At the rear of a pipe crawler, an M12 panel socket has to be held in the body and its cable plug protected from knocks when the machine is hauled out backwards. From the body's rear face outward, the socket is 16 mm across for 5 mm, then a 12 mm thread up to 13.5 mm; its 22 mm hexagon flange lies flush in a pocket of that face and must be kept down on its O-ring, against 32 N from a 1 bar test inside. The body has four M2.5 threads on a 21 mm square round the socket, and the plug's locking ring is 15 mm across and must not shake loose. It works in sewage, and 200 a year are wanted.

One turned piece can do both jobs. Its flat back covers the edge of the socket's flange and holds it down in its pocket, so the pocket's depth sets the O-ring's squeeze and not the screws' torque.

The first 5 mm are bored 16.1 mm and centre on the socket. Beyond that the bore opens to 16.5 mm, which lets the 15 mm ring in. The sleeve is 13.5 mm long, as far as the thread reaches, with 2.35 mm of wall at the neck and a thicker collar of 23 mm at the mouth, where knocks land.

The flange is milled to a 26 mm square, 2 mm thick. Its screws lie on the corners, so their heads clear the collar and a key reaches them straight.

An M3 hole 7 mm from the back takes a lock screw that bears on the plug's ring. The material is 6061-T6, black anodised.

CAD program (CadQuery, mm):

```python
"""Socket guard. Its bore centres on the socket, and its back holds the socket's flange in the housing."""

import cadquery as cq

CLEARANCE = {2.5: 2.9, 3: 3.4, 4: 4.5}
SMALL = 2.5
MEDIUM = 3
LEAD_IN = 0.3
GUARD_D, GUARD_L, GUARD_COLLAR_L = 23, 13.5, 4.7
GUARD_NECK_D, GUARD_BLEND = 21.2, 1
GUARD_FLANGE, GUARD_FLANGE_T, GUARD_FLANGE_R = 26, 2, 3
GUARD_SCREW_PITCH = 21
GUARD_MOUTH_D, GUARD_PILOT_L, GUARD_PILOT_PLAY = 16.5, 5, 0.1  # the mouth takes the 15 mm ring of an M12 cable plug
LOCK_SCREW_AT = 7
SOCKET_D = 16

neck = cq.Workplane("XY").circle(GUARD_NECK_D / 2).extrude(GUARD_L)
collar = cq.Workplane("XY", origin=(0, 0, GUARD_L)).circle(GUARD_D / 2).extrude(-GUARD_COLLAR_L)
lock_screw = cq.Workplane("XZ", origin=(0, 0, LOCK_SCREW_AT)).circle(MEDIUM / 2).extrude(-GUARD_D)

guard = (
    cq.Workplane("XY")
    .rect(GUARD_FLANGE, GUARD_FLANGE)
    .extrude(GUARD_FLANGE_T)
    .edges("|Z")
    .fillet(GUARD_FLANGE_R)
    .faces(">Z")
    .workplane()
    .rarray(GUARD_SCREW_PITCH, GUARD_SCREW_PITCH, 2, 2)
    .hole(CLEARANCE[SMALL])
    .union(neck)
    .edges(cq.selectors.NearestToPointSelector((0, 0, GUARD_FLANGE_T)))
    .fillet(GUARD_BLEND)
    .union(collar)
    .faces(">Z")
    .workplane()
    .cboreHole(SOCKET_D + GUARD_PILOT_PLAY, GUARD_MOUTH_D, GUARD_L - GUARD_PILOT_L)
    .faces(">Z")
    .edges()
    .chamfer(LEAD_IN)
    .faces("<Z")
    .edges(cq.selectors.NearestToPointSelector((0, 0, 0)))
    .chamfer(LEAD_IN)
    .cut(lock_screw)
)

result = guard
```
